A rack power unit takes its 16 A feed through this inlet, a C20 to IEC 60320. Measure from the centre of the panel opening, on the outer face, with y up. The opening is 32.3 x 24.3 mm with 4.5 mm corners, in coated sheet 1.35 mm thick. The feed connector needs a recess of 29 x 21 mm, 20 mm deep. Three finished brass pins, 6 x 2 mm in section, stand in its floor: power at (±6.5, 4), rising 15 mm, and earth at (0, -4), rising 18 mm. Their tails run 13 mm back from the recess floor for soldering, and each pin has a round notch of 0.9 mm radius in both edges, 1.5 mm behind that floor. A separate cord clamp bridges the inlet 3.35 mm above the panel, and when it is taken off the inlet must stay fixed. The connector pulls with up to 60 N. Dry rooms; 20,000 a year.

Since the clamp can't be relied on to hold it, the inlet carries two snap arms of its own. It is moulded in black V0 PA6 over the three pins, which saves inserting and fixing them later.

The floor is 3 mm thick with the pins' notches at its middle, so the nylon keys into them. Six notches of 0.9 x 2 mm carry 60 N at 60 / 10.8 = 5.6 MPa.

The housing is 0.4 mm smaller than the opening, which leaves side walls of about 1.4 mm round the recess. The bezel is 35 x 27 mm and 3.2 mm high, so it passes under the clamp with 0.15 mm to spare.

Each arm is 11 mm wide and rooted 14 mm behind the panel, and its barb catches 0.8 mm of sheet. The barb's face slopes and wedges on the sheet, so the inlet has no end play. Two slides in the mould form the arms.

The model, in CadQuery:

```python
"""Inlet body."""

from math import radians, tan
import cadquery as cq

DRAFT = 0.5
EDGE = 0.4
PANEL_PLAY = 0.2
C19_PINS = [(-6.5, 4), (6.5, 4), (0, -4)]  # IEC 60320 sheet J, 16 A
SLIT = 1
ARM_W = 11
INLET_ARM_L = 14
BARB = 1
GRIP = (1.3, 1.55)  # a barb's face slopes from the wall to its tip, and so wedges behind the coated sheet of 1.35
INLET_BEZEL, INLET_FACE, INLET_CUTOUT = (35, 27, 0.8), 3.2, (32.3, 24.3, 4.5)
RECESS, RECESS_DEPTH = (29, 21, 3), 20  # IEC 60320 C20, 16 A
PIN_SEATS = [(-x, y, INLET_FACE - RECESS_DEPTH) for x, y in C19_PINS]
INLET_FLOOR = 3
PIN_W, PIN_T = 6, 2
PIN_NOTCH = 0.9  # the moulding keys into the notches


def lean(depth):
    return depth * tan(radians(DRAFT))


def outline(w, h, r, grow=0):
    """A connector's section."""
    return cq.Sketch().rect(w + 2 * grow, h + 2 * grow).vertices().fillet(r + grow)


def drafted(section, start, end):
    """A section drawn from z = start down to z = end, narrowing by the draft."""
    plane = cq.Plane(origin=(0, 0, start), xDir=(1, 0, 0), normal=(0, 0, -1))
    return cq.Workplane(plane).placeSketch(section).extrude(start - end, taper=DRAFT)


def with_arms(housing, side, length):
    """Two snap arms, slit from the walls whose outsides lie at x = +-side."""
    inner, outer = ARM_W / 2, ARM_W / 2 + SLIT
    slit = (
        cq.Workplane("YZ", origin=(side - 2 * SLIT, 0, 0))
        .polyline([
            (-outer, 0), (-outer, -length), (-inner, -length), (-inner, -GRIP[0]),
            (inner, -GRIP[0]), (inner, -length), (outer, -length), (outer, 0),
        ])
        .close()
        .extrude(2 * SLIT)
    )
    root, tip = side - BARB / 2, side + BARB
    barb = (
        cq.Workplane("XZ")
        .polyline([(root, -GRIP[0]), (root, -length), (tip, -GRIP[0] - BARB), (tip, -GRIP[1]), (side, -GRIP[0])])
        .close()
        .extrude(ARM_W / 2, both=True)
    )
    return housing.cut(slit).cut(slit.mirror("YZ")).union(barb).union(barb.mirror("YZ"))


def pin_seat():
    """The pin's passage through the floor, whose top is at z = 0."""
    notches = (
        cq.Workplane("XZ")
        .pushPoints([(s * PIN_W / 2, -INLET_FLOOR / 2) for s in (-1, 1)])
        .circle(PIN_NOTCH)
        .extrude(PIN_T, both=True)
    )
    return (
        cq.Workplane("XY", origin=(0, 0, -INLET_FLOOR / 2))
        .box(PIN_W, PIN_T, 2 * INLET_FLOOR)
        .cut(notches)
    )


def recess():
    return drafted(outline(*RECESS, grow=lean(RECESS_DEPTH) / 2), INLET_FACE, INLET_FACE - RECESS_DEPTH)


body = (
    cq.Workplane("XY")
    .placeSketch(outline(*INLET_BEZEL))
    .extrude(INLET_FACE)
    .faces(">Z")
    .edges()
    .chamfer(EDGE)
    .union(drafted(outline(*INLET_CUTOUT, grow=-PANEL_PLAY), 0, INLET_FACE - RECESS_DEPTH - INLET_FLOOR))
    .cut(recess())
)
for seat in PIN_SEATS:
    body = body.cut(pin_seat().translate(seat))

result = with_arms(body, INLET_CUTOUT[0] / 2 - PANEL_PLAY, INLET_ARM_L)
```
